A small brushed motor in a pet toy drives an acetal gear wheel at a third of its own speed, and this gear sits on the motor's shaft. Measured from the motor's mounting face, the knurled 1.5 mm shaft ends at 4.0 mm, the wheel's teeth lie from 1.9 to 4.5 mm, and there is free room from 1.3 to 5.5 mm; the wheel has 30 teeth of module 0.5, 20 degree pressure angle and a profile shift of -0.3, on a centre distance of 10 mm. It runs both ways at up to 12,000 rpm, takes 4.6 mN m when the motor is reversed at full speed, and is needed 200,000 times a year.

Ratio and centre distance fix 10 teeth of module 0.5. So few teeth would be badly undercut, so the profile is shifted outward by 0.3, which matches the wheel's -0.3 and keeps the centres at 10 mm.

The tooth force is 4.6 / 2.5 = 1.8 N. With a form factor of about 0.3 the root sees 1.8 / (2.6 x 0.5 x 0.3) = 4.6 N/mm², which is light for nylon. Nylon also runs well on acetal, and moulding makes teeth and bore in one shot.

It is 3.3 mm long and overlaps the wheel's face by 0.3 and 0.4 mm, so small axial errors don't shorten the contact. The bore is 1.42 mm, a 0.08 mm press on the shaft, with a flared mouth. Its far end is closed by 0.8 mm, which sets the depth on the shaft and gives the gate a place away from the teeth.

The part in build123d (millimetres):

```python
"""Pinion. z = 0 is its closed end, 4.8 mm from the motor's mounting face, and +z points to the motor."""

import math
from build123d import *

LEAD_IN = 0.3
MODULE = 0.5
PINION_TEETH = 10
PRESSURE_ANGLE = 20
SHIFT = 0.3  # outward on the pinion, inward on the wheel
DEDENDUM = 1.5
PINION_THINNED = 0.05
PINION_L = 3.3
PINION_END = 0.8
PINION_GRIP = 0.08
SHAFT_D = 1.5


def turned(*steps):
    """A solid of revolution about z. A step is a corner (r, z), or (r, z, R) if an arc of radius R leads to it."""
    with BuildPart() as form:
        with BuildSketch(Plane.XZ) as section:
            with BuildLine():
                for a, b in zip(steps, (*steps[1:], steps[0])):
                    RadiusArc(a[:2], b[:2], b[2]) if len(b) > 2 else Line(a[:2], b)
            make_face()
        revolve(section.sketch, Axis.Z)
    return form.part


def gear_outline(teeth, shift, thinned):
    """Involute spur teeth, the first on +x."""
    angle = math.radians(PRESSURE_ANGLE)
    pitch = MODULE * teeth / 2
    base, tip, root = pitch * math.cos(angle), pitch + MODULE * (1 + shift), pitch - MODULE * (DEDENDUM - shift)
    involute = lambda a: math.tan(a) - a
    thick = MODULE * (math.pi / 2 + 2 * shift * math.tan(angle)) - thinned
    half = lambda r: thick / (2 * pitch) + involute(angle) - involute(math.acos(min(1, base / r)))
    radii = [base + (tip - base) * (k / 5) ** 1.5 for k in range(6)]
    at = lambda r, a: (r * math.cos(a), r * math.sin(a))
    with BuildSketch() as outline:
        with BuildLine():
            for k in range(teeth):
                a, step = 2 * math.pi * k / teeth, 2 * math.pi / teeth
                for side in (-1, 1):
                    Line(at(root, a + side * half(base)), at(base, a + side * half(base)))
                    Spline(*[at(r, a + side * half(r)) for r in radii])
                ThreePointArc(at(tip, a - half(tip)), at(tip, a), at(tip, a + half(tip)))
                ThreePointArc(at(root, a + half(base)), at(root, a + step / 2), at(root, a + step - half(base)))
        make_face()
        fillet([v for v in outline.vertices() if math.hypot(v.X, v.Y) < root + 0.01], 0.3 * MODULE)
    return outline.sketch


bore = (SHAFT_D - PINION_GRIP) / 2
with BuildPart() as pinion:
    extrude(gear_outline(PINION_TEETH, SHIFT, PINION_THINNED), PINION_L, dir=(0, 0, 1))
    add(turned((0, PINION_END), (bore, PINION_END), (bore, PINION_L - LEAD_IN), (bore + 0.15, PINION_L), (0, PINION_L)), mode=Mode.SUBTRACT)

result = pinion.part
```
